Along each long edge of a motion platform's floor plate, the cables of two legs need a cover between the feet and the central cabinet. Take the plate's top face and its straight edge as datum. The plate is 8 mm thick, is earthed and lies on the floor, with five M3 threads in its edge at mid-thickness, 226 mm apart about the middle. The cabinet wall stands 125.5 mm in from the edge. Round foot discs leave 1,057 mm free along it. Five cables a leg, up to 7 mm thick and one of them at 220 V for the motor, cross to the cabinet within 52 mm of the middle, lying on the plate. Their clamps stand 14 mm high. Each end is closed by a flat panel that leans inward at 45° and holds a cable grommet 43 mm across. The cover stays still, indoors, in public view. The yearly need is 300.

A long, thin cover with straight folds is laser and press-brake work: 1.5 mm DC01, four bends of 45°, the walls bent first, powder coated after its ends are welded in.

It is 115 mm wide, which leaves 12 mm to the cabinet. It stands 46 mm above the plate, so a 45° end has 65 mm of slope and the 43 mm grommet keeps about 10 mm of sheet above and below it. At the plate it is 924 mm long, which leaves some 67 mm to each foot disc for the cables to come out.

The outer wall runs 7.5 mm further down than the inner one. It hangs over the plate's edge, takes the five screws there and stops 0.5 mm above the floor. Its holes are Ø4 for M3, to take up bending error. The inner wall stands on the plate and has a notch 124 × 15 mm for the cables. Both walls are cut at 45° at their ends, so the end panels lie flat on them.

The middle screw earths the cover. Powder parts the rest of it from the plate and from the screw heads, and without that earth a chafed motor cable could make it live. A ring 7 mm across round the middle hole, on the outside, is masked before coating. There an M3 toothed washer, 6 mm across, bites into bare steel under the screw's head, even with the screw 0.5 mm off the hole's middle. Its teeth are on the outside, as inside ones would hang over the Ø4 hole. The plate's designer is asked to keep the middle thread free of paint.

CAD program (build123d, mm):

```python
"""Duct. Lies on its back, its top on z = 0: the plate's top face is at z = 46, and its edge, over which the wall toward +y hangs, at y = 56."""

import math
from build123d import *

BASE_T = 8
EDGE_HOLE = 4
EDGE_SCREW_Z = BASE_T / 2
SHEET_T, SHEET_R = 1.5, 1.5
DUCT_W, DUCT_TOP, DUCT_SHOULDER, DUCT_HALF = 115, 54, 24, 462
DUCT_SCREWS = [226 * k for k in range(-2, 3)]  # the middle one earths the cover: round its hole, 7 across stays bare on the outside
SKIRT_Z = 0.5
NOTCH_W, NOTCH_H, NOTCH_R = 124, 15, 4


def oblong(w, h, r):
    return [(x * w / 2, y * h / 2, r) for x, y in ((1, -1), (1, 1), (-1, 1), (-1, -1))]


def outline(corners, plane=Plane.XY):
    """A sketch through corners (x, y), or (x, y, radius) where they are rounded."""
    with BuildSketch(plane) as sketch:
        Polygon(*[c[:2] for c in corners], align=None)
        for x, y, *radius in corners:
            if radius and radius[0]:
                fillet(sketch.vertices().sort_by_distance((x, y, 0))[0], radius[0])
    return sketch.sketch


def panel(plane, corners, t=SHEET_T, holes=()):
    """A flat of sheet, with round holes (x, y, d)."""
    with BuildSketch(plane) as face:
        add(outline(corners))
        for x, y, d in holes:
            with Locations((x, y)):
                Circle(d / 2, mode=Mode.SUBTRACT)
    extrude(face.sketch, t, dir=plane.z_dir)


def fold(plane, edge, side, angle, span, t=SHEET_T, r=SHEET_R):
    """Bends the sheet up along y = edge, between the x of span, and gives the plane of the next flat, which runs from y = 0 toward side."""
    hinge = plane.location * Pos(0, edge, t + r)
    cut = Plane(plane.location * Pos(0, edge, 0) * Rot(90, 0, 0))
    revolve(outline([(span[0], 0), (span[1], 0), (span[1], t), (span[0], t)], cut), Axis(hinge.position, plane.x_dir * side), angle)
    return Plane(hinge * Rot(side * angle, 0, 0) * Pos(0, 0, -t - r))


def setback(angle, t=SHEET_T, r=SHEET_R):
    return (t + r) * math.tan(math.radians(angle / 2))


DUCT_TOP_HALF = DUCT_W / 2 - DUCT_SHOULDER - setback(45)
DUCT_SLOPE = DUCT_SHOULDER * math.sqrt(2) - 2 * setback(45)
DUCT_WALL = DUCT_TOP - DUCT_SHOULDER - setback(45) - BASE_T
DUCT_SKIRT = DUCT_WALL + BASE_T - SKIRT_Z
DUCT_RIDGE = DUCT_HALF - DUCT_TOP + BASE_T
DUCT_EAVE = DUCT_HALF - DUCT_WALL - 2 * setback(45)
DUCT_SEAT = DUCT_WALL - 4  # how far up each wall the end lies flat on it
DUCT_OUTER_EDGE = [(DUCT_HALF - DUCT_SEAT, DUCT_WALL - DUCT_SEAT), (DUCT_HALF, DUCT_WALL), (DUCT_HALF, DUCT_SKIRT)]
DUCT_OUTER_EDGE += [(-x, y) for x, y in reversed(DUCT_OUTER_EDGE)]
DUCT_INNER_EDGE = [(DUCT_SEAT - DUCT_HALF, DUCT_SEAT - DUCT_WALL, 0), (-DUCT_HALF, -DUCT_WALL, 0), (-NOTCH_W / 2, -DUCT_WALL, 0), (-NOTCH_W / 2, NOTCH_H - DUCT_WALL, NOTCH_R)]
DUCT_INNER_EDGE += [(-x, y, r) for x, y, r in reversed(DUCT_INNER_EDGE)]
DUCT_HOLES = [(x, DUCT_WALL + BASE_T - EDGE_SCREW_Z, EDGE_HOLE) for x in DUCT_SCREWS]

with BuildPart() as duct:
    panel(Plane.XY, oblong(2 * DUCT_RIDGE, 2 * DUCT_TOP_HALF, 0))
    for side, edge, holes in ((1, DUCT_OUTER_EDGE, DUCT_HOLES), (-1, DUCT_INNER_EDGE, ())):
        slope = fold(Plane.XY, side * DUCT_TOP_HALF, side, 45, (-DUCT_RIDGE, DUCT_RIDGE))
        panel(slope, [(side * x, side * y) for x, y in ((-DUCT_RIDGE, 0), (DUCT_RIDGE, 0), (DUCT_EAVE, DUCT_SLOPE), (-DUCT_EAVE, DUCT_SLOPE))])
        wall = fold(slope, side * DUCT_SLOPE, side, 45, (-DUCT_EAVE, DUCT_EAVE))
        panel(wall, [(-side * DUCT_EAVE, 0), (side * DUCT_EAVE, 0), *edge], holes=holes)

result = duct.part
```
